A drone's stabilised camera hangs under the nose on four rubber dampers, and this bracket joins them to the roll motor behind the camera. The datum is the roll axis where it meets the motor's mounting face.

The motor has an 11 mm base with two M1.6 screws, 4 mm to either side of the axis, and a 3.2 mm bore through which the camera's leads leave; its own leads pass just below this part. The dampers' necks are 3.6 mm across, with grooves 1.2 wide whose lower edge is 18.7 above the axis. They stand 6.7 and 23.3 mm ahead of the face, 11.4 to either side. The nose's floor is 26 above the axis, its walls 16.8 to either side, and the moving camera sweeps up to 17 above.

At 33 degrees of roll, lugs on the moving yoke must strike this part; their inner corners are 8.4 mm out and 1 mm above and below the axis. The hung mass is 25 g, centred 22 mm ahead of the face, and knocks reach 50 times gravity. We need 20,000 a year.

One strip of 1.2 mm aluminium fills the dampers' grooves and needs a single bend, so a progressive die makes the whole part. The plate is 31 mm wide, inside the nose's walls, and carries the four 3.6 mm damper holes and an 8 mm hole in its middle. It clears the sweeping camera by nearly 2 mm.

A leg folds down behind it to the motor. Its width comes from the roll stop: at 33 degrees a lug's corner lies at 8.4 cos 33° - sin 33° = 6.5 mm, so the leg is 13 mm wide and its edges are the stops.

A knock of 50 times gravity on 25 g makes 12 N, and 270 N mm at 22 mm. On a 13 x 1.2 section that is 87 MPa, under half of what 5052-H32 yields at; across the screw and lead holes, where 6.2 mm of width is left, it can reach 181 MPa, close to yielding. The inside bend radius equals the thickness, which this temper takes without cracking. Round the motor the leg ends in a half circle, with 1.8 mm screw holes and a 3.2 mm hole for the leads.

The part in build123d (millimetres):

```python
"""Gimbal bracket. Hangs on the dampers; its leg carries the roll motor.

Drawn in its place in the drone, with x running back from the nose and z up: the brief's datum is at x = 35.5, y = 0, z = 17.8.
"""

import math
from build123d import *

TILT_X, GIMBAL_Z = 13.5, 17.8
YOKE_BACK = 15
SERVO_L = 7
SERVO_PCD = 8
SERVO_CLEAR = 1.8
LEAD_BORE = 3.2
BRACKET_T, BRACKET_Z, BRACKET_X, BRACKET_HALF, BRACKET_LEG = 1.2, 36.5, (8.2, 32.8), 15.5, 13
BRACKET_BACK, BRACKET_BEND, BRACKET_EYE = TILT_X + YOKE_BACK + SERVO_L, 1.2, 8
DAMPERS = [(x, y) for x in (12.2, 28.8) for y in (-11.4, 11.4)]
DAMPER_NECK = 3.6
SIDES = (-1, 1)
ACROSS = Plane.YZ
CUT = Mode.SUBTRACT


def outline(corners, inset=0.0, on=Plane.XY):
    """A sketch through corners (u, v) or (u, v, radius), its sides moved in by inset (one number, or one for each side)."""
    points, count = [Vector(c[0], c[1]) for c in corners], len(corners)
    insets = inset if isinstance(inset, list) else [inset] * count
    sense = math.copysign(1, sum(a.cross(b).Z for a, b in zip(points, points[1:] + points[:1])))
    runs = []
    for k, point in enumerate(points):
        before, after = (point - points[k - 1]).normalized(), (points[(k + 1) % count] - point).normalized()
        turn = before.cross(after).Z
        point += (after * insets[k - 1] - before * insets[k]) * (sense / turn)
        if len(corners[k]) < 3:
            runs.append([point])
            continue
        radius = max(corners[k][2] - min(insets[k - 1], insets[k]) * sense * math.copysign(1, turn), 0.3)
        half = math.radians(before.get_angle(after)) / 2
        middle = point + (after - before).normalized() * radius * (1 / math.cos(half) - 1)
        runs.append([point - before * radius * math.tan(half), middle, point + after * radius * math.tan(half)])
    edges = []
    for run, following in zip(runs, runs[1:] + runs[:1]):
        edges += [Edge.make_three_point_arc(*run)] if len(run) > 1 else []
        edges.append(Edge.make_line(run[-1], following[0]))
    return on * Face(Wire(edges))


def both(half):
    """An outline from its half at +v."""
    return half + [(c[0], -c[1], *c[2:]) for c in reversed(half)]


def oblong(u0, u1, v0, v1, radius=None):
    return [(u, v, radius) if radius else (u, v) for u, v in ((u0, v0), (u1, v0), (u1, v1), (u0, v1))]


def about(u, v, length, width, radius=None):
    return oblong(u - length / 2, u + length / 2, v - width / 2, v + width / 2, radius)


def servo_holes():
    return [(side * SERVO_PCD / 2, 0) for side in SIDES]


def bracket_plate():
    """The plate's outline up to the bend, on its +y side."""
    return [(BRACKET_X[0], BRACKET_HALF, 3), (BRACKET_X[1], BRACKET_HALF, 3), (BRACKET_X[1], BRACKET_LEG / 2, 0.8), (BRACKET_BACK - BRACKET_BEND, BRACKET_LEG / 2)]


inner = BRACKET_BACK - BRACKET_BEND
with BuildPart() as bracket:
    with BuildSketch(Plane.XY.offset(BRACKET_Z)):
        add(outline(both(bracket_plate())))
        with Locations(*DAMPERS):
            Circle(DAMPER_NECK / 2, mode=CUT)
        with Locations((sum(BRACKET_X) / 2, 0)):
            Circle(BRACKET_EYE / 2, mode=CUT)
    extrude(amount=BRACKET_T)
    bend = outline(about(0, BRACKET_Z + BRACKET_T / 2, BRACKET_LEG, BRACKET_T), on=ACROSS.offset(inner))
    revolve(bend, Axis((inner, 0, BRACKET_Z - BRACKET_BEND), (0, 1, 0)), 90)
    with BuildSketch(ACROSS.offset(BRACKET_BACK)):
        with Locations((0, GIMBAL_Z)):
            Rectangle(BRACKET_LEG, BRACKET_Z - BRACKET_BEND - GIMBAL_Z, align=(Align.CENTER, Align.MIN))
            Circle(BRACKET_LEG / 2)
            Circle(LEAD_BORE / 2, mode=CUT)
            with Locations(*servo_holes()):
                Circle(SERVO_CLEAR / 2, mode=CUT)
    extrude(amount=BRACKET_T)

result = bracket.part
```
